Renters switch on, stop, charge and connect the robot at one upright panel on its tail. Heights are from the floor, widths from the middle line.

It closes an opening in the plastic cover from height 272 to 365 mm, 208 mm wide at the bottom and 256 at the top, and needs at least 10 mm of overlap for a foam seal. The cover has M3 inserts at (±134, 369), (0, 371), (±111, 266) and (0, 265).

It holds:
- a stop button with a 28 mm head and a network socket with a 36 x 28 mm flange, both 22 mm, the socket's screws on 27 x 20 mm;
- a lit selector and a lit button, 19 mm;
- two aerials on M10 studs, far apart;
- two power jacks, 8 mm nose, screws 22 mm apart;
- two USB sockets, screws 28 mm apart;
- a charging inlet for an opening of 30 x 21 mm, whose snap barbs stand 2 mm behind its 36 x 26 mm flange;
- two terminals with 8 mm collars, 15 mm apart, base screws 38 mm apart.

The stop button must be found without looking. Rain, mud, 100 a year.

Flat sheet with many holes is work for a laser, and at 100 a year a punch tool would not pay. I use aluminium 5052-H32, powder-coated. The inlet's barbs fix the thickness: 2 mm. Powder adds about 0.07 mm to each face, and at 2.14 mm the barbs would not spring out, so the inlet's opening and 3.5 mm all round it are masked on both faces before coating. The flange reaches 3 mm past the opening at most, so it seats on bare metal; the rim of up to 1 mm that stays bare around it is 5052, which stands rain.

The outline follows the opening's slanted sides, 238 mm wide at the bottom and 294 at the top, from height 255 to 376. That gives the seal 11 mm or more. The corners have a 9 mm radius.

The stop button sits on the middle line near the top, at 348 mm. No other fitting comes within 20 mm of its head, so a hand in a glove can strike it. The aerials take the upper corners, 228 mm apart. The charging inlet and the terminals are low, so their leads hang below the button.

Holes are slightly over size: 22.3 mm for the 22 mm fittings, 19.2 for the 19 mm ones, 10.2 for the aerials and 3.4 for the M3 screws. The USB openings are 15 x 7.5 mm.

The model, in build123d:

```python
"""Control panel, drawn lying flat: x from the middle line, y the height above the floor, z out of the outer face."""

from build123d import *

PANEL_T, PANEL_Z, PANEL_HALF, PANEL_R = 2, (255, 376), (119, 147), 9
PANEL_SCREWS = [(-134, 369), (0, 371), (134, 369), (-111, 266), (0, 265), (111, 266)]
AERIALS, JACKS, USB_PORTS = [(-114, 351), (114, 351)], [(-74, 354), (74, 354)], [(0, 302), (0, 286)]
STOP_AT, SELECTOR_AT, RESTART_AT, NETWORK_AT, INLET_AT, TERMINAL_AT = (0, 348), (45, 315), (76, 315), (-52, 325), (-54, 288), (62, 286)
JACK_EARS, USB_EARS, TERMINAL_EARS, TERMINAL_POSTS, INLET_HOLE, NETWORK_EARS = 22, 28, 38, 15, (30, 21), (27, 20)


def block(w, l, z0, z1, at=((0, 0),), r=0, mode=Mode.ADD, on=Plane.XY):
    with BuildSketch(on.offset(z0)) as plan:
        with Locations(*at):
            RectangleRounded(w, l, r) if r else Rectangle(w, l)
    extrude(plan.sketch, z1 - z0, dir=on.z_dir, mode=mode)


def disc(d, z0, z1, at=((0, 0),), mode=Mode.ADD, on=Plane.XY):
    with BuildSketch(on.offset(z0)) as plan:
        with Locations(*at):
            Circle(d / 2)
    extrude(plan.sketch, z1 - z0, dir=on.z_dir, mode=mode)


def prism(corners, z0, z1, r=0, mode=Mode.ADD, on=Plane.XY):
    with BuildSketch(on.offset(z0)) as plan:
        Polygon(*corners, align=None)
        if r:
            fillet(plan.vertices(), r)
    extrude(plan.sketch, z1 - z0, dir=on.z_dir, mode=mode)


def holes(d, z0, z1, at=((0, 0),), on=Plane.XY):
    disc(d, z0, z1, at, Mode.SUBTRACT, on)


def grid(dx, dy, nx=2, ny=2, at=(0, 0)):
    return sorted({(at[0] + (i - (nx - 1) / 2) * dx, at[1] + (j - (ny - 1) / 2) * dy) for i in range(nx) for j in range(ny)})


def mirrored(half):
    """An outline from its right half."""
    return [*half, *((-x, y) for x, y in reversed(half))]


def trapezoid(z, half):
    return mirrored([(half[0], z[0]), (half[1], z[1])])


JACK_SCREWS = [p for at in JACKS for p in grid(JACK_EARS, 0, at=at)]
USB_SCREWS = [p for at in USB_PORTS for p in grid(USB_EARS, 0, at=at)]
TERMINAL_SCREWS, NETWORK_SCREWS = grid(TERMINAL_EARS, 0, at=TERMINAL_AT), grid(*NETWORK_EARS, at=NETWORK_AT)

faces = (-PANEL_T, 0)
with BuildPart() as panel:
    prism(trapezoid(PANEL_Z, PANEL_HALF), *faces, PANEL_R)
    holes(3.4, *faces, PANEL_SCREWS + JACK_SCREWS + USB_SCREWS + TERMINAL_SCREWS + NETWORK_SCREWS)
    holes(22.3, *faces, [STOP_AT, NETWORK_AT])  # IEC 60947-5-1 mounting hole
    holes(19.2, *faces, [SELECTOR_AT, RESTART_AT])
    holes(10.2, *faces, AERIALS)
    holes(8.4, *faces, JACKS + grid(TERMINAL_POSTS, 0, at=TERMINAL_AT))
    block(15, 7.5, *faces, USB_PORTS, 1, Mode.SUBTRACT)
    block(*INLET_HOLE, *faces, [INLET_AT], 1, Mode.SUBTRACT)

result = panel.part
```
